On top of a small drive unit lies a steel yoke: a bar 20 mm wide, with a strut at each end, 171 mm across in all. It needs a smooth cover, since it sits in view where feet and mops reach. Datum is the bar's rear edge and its middle.

A hitch block, 38 mm wide, stands on the cover and is held from below, through yoke and cover, by two M5 screws, 14 mm either side of the middle and 11 mm ahead of the rear edge. A small retainer is held by an M4 screw on the same line, 29.6 mm to the left. In a collision the block presses down near the rear edge with about 4 kN. The unit's deck lies 12 mm below the bar's top and tilts by 6.5 degrees. Twenty a year.

The plate is clamped between block and bar, so it needs no fastening of its own, but it must not crush. Even if the 4 kN falls on a strip only 5 mm deep under the block, the pressure is 4,000/(38 x 5) = 21 MPa. Aluminium 5052 at 2 mm bears that easily and folds without cracking.

It is a laser-cut strip 171 mm long, as wide as the yoke, so the strut tops are covered too. The level part runs 23 mm forward from the bar's rear edge. Ahead of it, an apron of 13.5 mm is folded down by 25 degrees. The apron hides the bar's front edge from above and stiffens the ends beyond the block. It stops well above the deck, which has to tilt beneath it.

The front corners are rounded to 4 mm for the sake of cloths and shoes. The holes are 5.5 and 4.5 mm, plain clearance for M5 and M4.

The part in build123d (millimetres):

```python
"""Top plate. Covers the yoke, and is clamped to it by the hitch block.

Drawn in its place on the unit: the bar's rear edge lies at y = -160 and its top at z = 132. The front faces -y; left, as seen from the front, is -x.
"""

import math
from build123d import *

SHEET = 1
SHEET_R = 1
GAUGE, GAUGE_R = 2, 2  # the plate's thickness and its inside bend radius
PLATE_W, PLATE_Z, PLATE_REAR_Y, PLATE_KNEE_Y, APRON, APRON_L, APRON_R = 171, 134, -160, -183, 25, 13.5, 4
CLEVIS_W = 38
CLEVIS_PITCH = 28
PIN_HEAD_H = 2
HITCH_LOCK_Y = -171
KEEPER_W = 12
KEEPER_GAP = 0.6
KEEPER_X = -CLEVIS_W / 2 - PIN_HEAD_H - KEEPER_GAP  # inner face of the retainer's upright ear, beside the hitch block
KEEPER_EDGE = KEEPER_X - SHEET - SHEET_R
CLEAR = {3: 3.4, 4: 4.5, 5: 5.5, 6: 6.6}


def toward(point, length, angle):
    return point[0] + length * math.cos(math.radians(angle)), point[1] + length * math.sin(math.radians(angle))


def bent(points, t, r):
    """Section of a sheet t thick, bent with inside radius r. The points run along one face, with the metal on their left."""
    corners = [Vector(*p) for p in points]
    ways = [(b - a).normalized() for a, b in zip(corners, corners[1:])]
    lefts = [Vector(-w.Y, w.X) for w in ways]
    with BuildSketch() as section:
        with BuildLine():
            for depth in (0, t):
                here = corners[0] + lefts[0] * depth
                for k, corner in enumerate(corners[1:-1]):
                    turn = math.atan2(ways[k].cross(ways[k + 1]).Z, ways[k].dot(ways[k + 1]))
                    radius = r + t if turn > 0 else r
                    back = radius * abs(math.tan(turn / 2))
                    start, end = corner - ways[k] * back + lefts[k] * depth, corner + ways[k + 1] * back + lefts[k + 1] * depth
                    if (start - here).length > 1e-6:
                        Line(here, start)
                    TangentArc(start, end, tangent=ways[k])
                    here = end
                Line(here, corners[-1] + lefts[-1] * depth)
            Line(corners[0], corners[0] + lefts[0] * t)
            Line(corners[-1], corners[-1] + lefts[-1] * t)
        make_face()
    return section.sketch


APRON_END = toward((PLATE_KNEE_Y, PLATE_Z), APRON_L, 180 + APRON)
KEEPER_SCREW_X = KEEPER_EDGE - KEEPER_W / 2

with BuildPart() as plate:
    extrude(Plane.YZ * bent([(PLATE_REAR_Y, PLATE_Z), (PLATE_KNEE_Y, PLATE_Z), APRON_END], GAUGE, GAUGE_R), amount=PLATE_W / 2, both=True)
    fillet(plate.edges().filter_by(lambda e: abs(e.length - GAUGE) < 0.01).group_by(Axis.Y)[0], APRON_R)
    with Locations((0, HITCH_LOCK_Y, PLATE_Z)):
        with GridLocations(CLEVIS_PITCH, 0, 2, 1):
            Hole(CLEAR[5] / 2, GAUGE)
        with Locations((KEEPER_SCREW_X, 0)):
            Hole(CLEAR[4] / 2, GAUGE)

result = plate.part
```
